- One of four legs of a spraying drone, leaning 24° from upright. It joins skid, rails and frame.
- Datum: the skid's axis; distances run up the leg.
- All clamps have 20.1 mm bores. The skid's socket has its floor at 11.5 mm; the frame's socket has its floor at 456.7 mm.
- M3 screws cross both walls at 119.3 and 255.1 mm in the plane of lean, and at 153.2 and 444.7 mm square to it.
- Two more M3 screws enter one wall, square to the lean, at 248.1 and 262.1 mm.
- Worst landing: 378 N upright at the skid. The upper rail, at 255.1 mm, holds the leg against bending.
- Outdoors, with pesticide mist. 800 a year.

The landing force has a lever of 255.1 × sin 24° = 104 mm at the upper rail, so the leg must carry 39 N m there.

A 20 × 1.5 mm tube has a section modulus of 375 mm³, which gives 104 MPa. The rail's screw passes through the most stressed fibres, and the edge of its hole sees about three times as much, 310 MPa. 6061 yields near 275 MPa, so the tube is 7075-T6. A 1 mm wall would raise the peak to about 435 MPa and leave little in hand.

The leg is sawn to 445.2 mm and fills the distance between both socket floors. All its holes are 3.2 mm, clear for M3. Those for the two extra screws go through one wall only, so the far wall stays whole. There are no bends or welds, and a damaged leg is replaced from stock tube.

CAD program (OpenSCAD, mm):

```openscad
// Leg.

$fn = 96;

PLATE_Z = 444;
PLATE_T = 2.5;
TUBE_D = 20;
LEG_WALL = 1.5;
FOAM_D = 34;
SKID_Z = FOAM_D / 2;
SPLAY = 24;
LOW_RAIL_Z = 126;
CROSS_Z = 157;
TOP_RAIL_Z = 250;
TEE_PINS = [-7, 7];
FOOT_FLOOR = 8;
FOOT_BOLT = 20;
PIN_D = 3.2;
eps = 0.01;

// Directions of the holes, as angles about z.
SIDES = [90, -90];
UP = 180;
DOWN = 0;
UNDER_Z = PLATE_Z - PLATE_T;

// From the ring's middle: the socket's floor.
TEE_FLOOR = TUBE_D / 2 + 1.5;

function along_leg(z) = (z - SKID_Z) / cos(SPLAY);

// Cuts a flat-ended hole from the axis outwards.
module drill(z, way, d, depth) {
    translate([0, 0, z])
        rotate([0, 90, way])
            cylinder(d = d, h = depth);
}

module ring(outside, inside, z0, z1) {
    translate([0, 0, z0])
        difference() {
            cylinder(d = outside, h = z1 - z0);
            translate([0, 0, -eps])
                cylinder(d = inside, h = z1 - z0 + 2 * eps);
        }
}

// Along z; pins: [z, direction] of holes in one wall.
module tube(d, wall, z0, z1, pins = []) {
    difference() {
        ring(d, d - 2 * wall, z0, z1);
        for (pin = pins)
            drill(pin[0], pin[1], PIN_D, d);
    }
}

LEG_PINS = [
    for (z = TEE_PINS) [along_leg(TOP_RAIL_Z) + z, SIDES[0]],
    for (z = [LOW_RAIL_Z, TOP_RAIL_Z], way = [UP, DOWN]) [along_leg(z), way],
    for (z = [along_leg(CROSS_Z), along_leg(UNDER_Z) - FOOT_BOLT], way = SIDES) [z, way]
];

module leg() {
    tube(TUBE_D, LEG_WALL, TEE_FLOOR, along_leg(UNDER_Z) - FOOT_FLOOR, LEG_PINS);
}

leg();
```
